An automated truck's two controllers and its circuit board need a common base inside the body. Datum: the middle of the front edge of a 20 mm cross plate, at its underside. Distances run forward and to each side.

- The cross plate's edge and two posts carry the part. The posts end at datum height, 111 to 119 mm forward and 270 mm to each side.
- Safety controller, 0.45 kg: M4 screws 96 mm forward, at 126 and 268 mm to the left.
- Navigation controller, 1.6 kg: M4 screws 99 mm forward, at 106 and 288 mm to the right.
- Board: M4 standoffs at 58 and 134 mm forward, 88 mm to each side; at 74 forward, 30 to each side; and at 134 forward, 18 to the left.
- Most sockets face the cross plate, 51 mm from it; their leads need room there.
- Leads pass down 302 mm from the middle on both sides.
- The battery's lid is 10 mm below the datum.
- 300 a year.

With the battery 10 mm underneath, nobody can hold a nut, so every fixing is a thread in the shelf itself. That settles the thickness: 5 mm of S235 gives an M4 screw seven turns. The units weigh only a few kilograms, and the shelf is held along its rear edge and on two posts, so strength does not decide.

It is a flat rectangle, 149 mm deep and 592 mm wide. The depth takes the units and leaves the 51 mm behind their sockets as a floor for the leads. The width holds the outermost screw, 8 mm from the end, and stays clear of the leads that go down at 302 mm. The two free front corners have a 6 mm radius.

The plate is laser-cut, its eleven holes are tapped M4, and it is welded to the cross plate and posts.

CAD program (OpenSCAD, mm):

```openscad
// Control shelf. The brief's datum is at x = -205, y = 0, z = 0; forward is -x and left is -y.

$fn = 96;

SIDES = [-1, 1];
TIE_FRONT = -205;
EAR = 12;
CONTROLLER = [170, 96, 56];
SAFETY_UNIT = [130, 90, 60];
SHELF_T = 5;
SHELF_HALF = 296;
SHELF_FRONT = -354;
SHELF_UNIT_Y = 197;
SOCKET_X = -256;
BOARD = [190, 90, 1.6];
BOARD_HOLES = [
    for (a = SIDES, b = SIDES) [88 * a, 38 * b],
    [-30, 22], [30, 22], [18, -38]
];
CORNER_R = 6;
SCREW_D = 4;
eps = 0.01;

// The screw holes in the flanges of an electrical unit.
function ear_holes(size) = [for (s = SIDES) [s * (size.x + EAR) / 2, 0]];

// The plate's outline, with its front corners rounded.
module outline() {
    hull() {
        for (s = SIDES)
            translate([SHELF_FRONT + CORNER_R, s * (SHELF_HALF - CORNER_R)])
                circle(r = CORNER_R);
        translate([TIE_FRONT - 1, -SHELF_HALF])
            square([1, 2 * SHELF_HALF]);
    }
}

// Round holes through the shelf.
module holes(points, d) {
    for (p = points)
        translate([p.x, p.y, -eps])
            cylinder(d = d, h = SHELF_T + 2 * eps);
}

// For a unit that lies on the control shelf with its sockets to the rear.
module on_shelf(size, y) {
    translate([SOCKET_X - size.y / 2, y, 0])
        rotate([0, 0, -90])
            children();
}

difference() {
    linear_extrude(height = SHELF_T)
        outline();
    on_shelf(SAFETY_UNIT, -SHELF_UNIT_Y)
        holes(ear_holes(SAFETY_UNIT), SCREW_D);
    on_shelf(CONTROLLER, SHELF_UNIT_Y)
        holes(ear_holes(CONTROLLER), SCREW_D);
    on_shelf(BOARD, 0)
        holes(BOARD_HOLES, SCREW_D);
}
```
